A short toothed belt drives the wrist of a robot arm, and a small ball bearing running on its back keeps it tight. This part carries that bearing and lets a technician set the tension from outside.
- Bearing: 6 x 13 x 5 mm, inner ring fixed on this part.
- Mount: a printed plastic web, 3.1 mm thick, with a Ø7 hole. On its inner side there is a flat of Ø12; on its outer side, room for an M3 washer of Ø9 x 0.8 and an M3 x 4 screw.
- Adjustment: the bearing must move 1 mm either way across the belt, and then be locked.
- Load: belt tension up to 60 N, with the belt turning 68° round the bearing, so 2 x 60 x sin 34° = 67 N.
- Adjusted and locked from the outer side only, with a screwdriver and a hex key.
- 100 a year.

An eccentric gives the adjustment in one piece. The journal turns in the web's hole, and the bearing seat stands 1 mm off its axis, so a quarter turn either way moves the bearing by that 1 mm.

I make it in 303 stainless, which cuts cleanly and needs no plating. It is turned about the bearing's axis, and the off-centre end is then milled. The seat is Ø6.004 for a light press. A collar of Ø8 x 0.3 touches only the inner ring. Bending at the seat's root, less the screw's drilled hole, is 67 x 2.5 / 19 = 9 MPa, so strength is no issue.

The Ø11 flange rests on the inner side of the web. The journal is 2.7 mm long, 0.4 short of the web's thickness, so the screw and washer always squeeze the plastic and lock the setting. A slot of 1.6 x 0.8 mm across the journal's end takes the screwdriver, before the washer covers it.

CAD program (CadQuery, mm):

```python
"""Roller stud."""

import cadquery as cq

PITCH = {2: 0.4, 2.5: 0.45, 3: 0.5}
B686 = {"bore": 6, "od": 13, "w": 5}
HUB_CHAMFER = 0.3
ECCENTRIC = 1
STUD_D = 7
STUD_L = 2.7
STUD_PLAY = 0.04
STUD_FLANGE = 11
STUD_FLANGE_T = 1
STUD_COLLAR = 8
STUD_COLLAR_T = 0.3
STUD_PRESS = 0.004
STUD_SLOT = (1.6, 0.8)
STUD_TAP = 4

stud = (
    cq.Workplane("XY")
    .circle((STUD_D - STUD_PLAY) / 2)
    .extrude(STUD_L)
    .faces(">Z")
    .edges()
    .chamfer(HUB_CHAMFER)
)
flange = cq.Workplane("XY").circle(STUD_FLANGE / 2).extrude(-STUD_FLANGE_T)

eccentric = cq.Workplane("XY", origin=(0, -ECCENTRIC, -STUD_FLANGE_T))
collar = eccentric.circle(STUD_COLLAR / 2).extrude(-STUD_COLLAR_T)
pin = (
    eccentric.circle((B686["bore"] + STUD_PRESS) / 2)
    .extrude(-(STUD_COLLAR_T + B686["w"]))
    .faces("<Z")
    .edges()
    .chamfer(HUB_CHAMFER)
)

result = (
    stud.union(flange)
    .union(collar)
    .union(pin)
    .faces(">Z")
    .workplane(origin=(0, 0, STUD_L))
    .hole(3, STUD_TAP)
    .moveTo(0, 0)
    .hole(3 - PITCH[3], STUD_TAP + 2 * PITCH[3])
    .moveTo(0, 0)
    .rect(STUD_D, STUD_SLOT[0])
    .cutBlind(-STUD_SLOT[1])
)
```
